- Needed: a cover for the cooling fan on a robot's side, between front and rear wheel. It keeps stones and hands off and lets air through.
- Datum: x from the robot's centreline, y from midway between the axles, z from the ground.
- Body wall at x = 185. Fan 80 mm square, centred at z = 232, reaching out to x = 224, with a 76 mm bore and a 35 mm hub. That includes a guard of its own, with slots 4.5 mm wide and a filter mat.
- A foam filter 116 mm long, 118 mm high and 10 mm thick is bonded inside the cover, centred at z = 228.
- M4 threads: in the wall at y = ±70, z = 313; in the body's floor, underside at z = 112, at x = 168, y = 0.
- Tyres 290 mm across at y = ±250, axle at z = 145, from x = 202 to 268. They move 23 mm up and 17 mm down; keep 25 mm away.
- Nothing may stand out beyond the tyres.
- Rain and mud. 200 a year.

One folded piece of 1.5 mm 5052-H32 makes a shallow box with its face at x = 258, which leaves room for fan and filter. The face is a trapezoid, 193 mm wide at the top and 120 mm at the bottom, because the round tyres leave that shape between them. At full upward travel 34 mm remain.

Two wings, folded back 62 mm, stiffen the face and close the sides to within 11 mm of the wall, but only from z = 179 to 276. Above each wing 25 mm stay open under the box's top. At the top a flange lies on the wall under two screws. At the bottom a tongue 70 mm wide steps in and hooks under the floor to the third. Beside the tongue the box is open, so water and mud fall out. A hand or a stone can get in there, and fingers above the wings, so the cover alone doesn't keep them off the fan's blades: the fan's own guard must stay on. Air that comes in this way misses the foam, and only the guard's mat filters it.

Eleven diamond vents of 28 x 26 mm give 4,000 mm², more than the 3,570 mm² between the fan's bore and hub, and but for the top 1 mm of the upper row they lie in front of the filter. Laser and brake make it without a tool of its own, and the alloy bends well.

The model, in CadQuery:

```python
"""Side cover. Air box between the wheels, drawn on the left side."""

import cadquery as cq

CLEAR = {3: 3.4, 4: 4.5, 5: 5.5, 6: 6.6, 8: 9}  # clearance holes, ISO 273 medium
THIN = 1.52
BEND_R = 2
TUB_X = 185
TUB_Z = 112
COVER_X, COVER_TOP, COVER_LOW, COVER_HALF = 258, 303, 158, (102, 62)
TONGUE_X, TONGUE_W, COVER_WING, COVER_FLANGE = 243, 70, 62, 18
COVER_SCREWS, TONGUE_SCREW_X = (-70, 70), 168
VENT, VENT_PITCH, VENT_ROWS = (28, 26), (44, 22), (3, 2, 3, 2, 1)


def beside(points, distance):
    """The polyline that runs at a distance to the left of the given one."""
    corners = [cq.Vector(*p) for p in points]
    normals = [cq.Vector(0, 0, 1).cross(b - a).normalized() for a, b in zip(corners, corners[1:])]
    before = [normals[0]] + normals
    after = normals + [normals[-1]]
    return [(p + (m + n) * (distance / (1 + m.dot(n)))).toTuple()[:2] for p, m, n in zip(corners, before, after)]


def folded(points, thickness, radius=BEND_R):
    """Section of a bent sheet: one face follows the points, and the metal lies to their left."""
    corners = [cq.Vector(*p) for p in points]
    lefts = [(b - a).cross(c - b).z > 0 for a, b, c in zip(corners, corners[1:], corners[2:])]
    back = beside(points, thickness)
    section = cq.Sketch().polygon([*points, *reversed(back), points[0]])
    for front, rear, left in zip(points[1:], back[1:], lefts):
        for corner, outside in ((front, left), (rear, not left)):
            nearest = cq.selectors.NearestToPointSelector((corner[0], corner[1], 0))
            section = section.reset().vertices(nearest).fillet(radius + thickness * outside)
    return section.reset()


low, top = COVER_LOW, COVER_TOP
profile = [
    (TONGUE_SCREW_X - 12, TUB_Z - THIN), (TONGUE_X, TUB_Z - THIN), (TONGUE_X, low), (COVER_X, low),
    (COVER_X, top), (TUB_X + THIN, top), (TUB_X + THIN, top + COVER_FLANGE),
]
bend = BEND_R + THIN
slope = cq.Vector(0, COVER_HALF[0] - COVER_HALF[1], top - low).normalized()
cover = cq.Workplane("XZ").placeSketch(folded(profile, THIN)).extrude(COVER_HALF[0], both=True)

knee, neck = low + bend + 3, top - bend - 3
edge = lambda z: COVER_HALF[1] + slope.y / slope.z * (z - low) - bend / slope.z
half = [(TONGUE_W / 2, 0), (TONGUE_W / 2, knee), (edge(knee), knee), (edge(neck), neck), (edge(neck), top + COVER_FLANGE)]
outline = half + [(-y, z) for y, z in reversed(half)]
cover = cover.intersect(cq.Workplane("YZ").polyline(outline).close().extrude(COVER_X))

wing = folded([(0, -bend - 1), (0, 0), (-COVER_WING, 0)], THIN)
root = cq.Plane(cq.Vector(COVER_X, COVER_HALF[1], low) + slope * 22, xDir=(1, 0, 0), normal=slope)
left = cq.Workplane(root).placeSketch(wing).extrude((top - low) / slope.z - 50)
cover = cover.union(left).union(left.mirror("XZ"))

vents = [
    ((i - (count - 1) / 2) * VENT_PITCH[0], top - 28 - row * VENT_PITCH[1])
    for row, count in enumerate(VENT_ROWS)
    for i in range(count)
]
diamond = [(VENT[0] / 2, 0), (0, VENT[1] / 2), (-VENT[0] / 2, 0), (0, -VENT[1] / 2), (VENT[0] / 2, 0)]
cover = cover.cut(
    cq.Workplane("YZ", origin=(COVER_X, 0, 0))
    .placeSketch(cq.Sketch().push(vents).polygon(diamond))
    .extrude(-THIN)
)

flange_screws = (
    cq.Workplane("YZ", origin=(TUB_X, 0, 0))
    .pushPoints([(y, top + COVER_FLANGE - 8) for y in COVER_SCREWS])
    .circle(CLEAR[4] / 2)
    .extrude(2 * THIN, both=True)
)
tongue_screw = (
    cq.Workplane("XY", origin=(TONGUE_SCREW_X, 0, TUB_Z))
    .circle(CLEAR[4] / 2)
    .extrude(2 * THIN, both=True)
)
cover = cover.cut(flange_screws).cut(tongue_screw)

result = cover
```
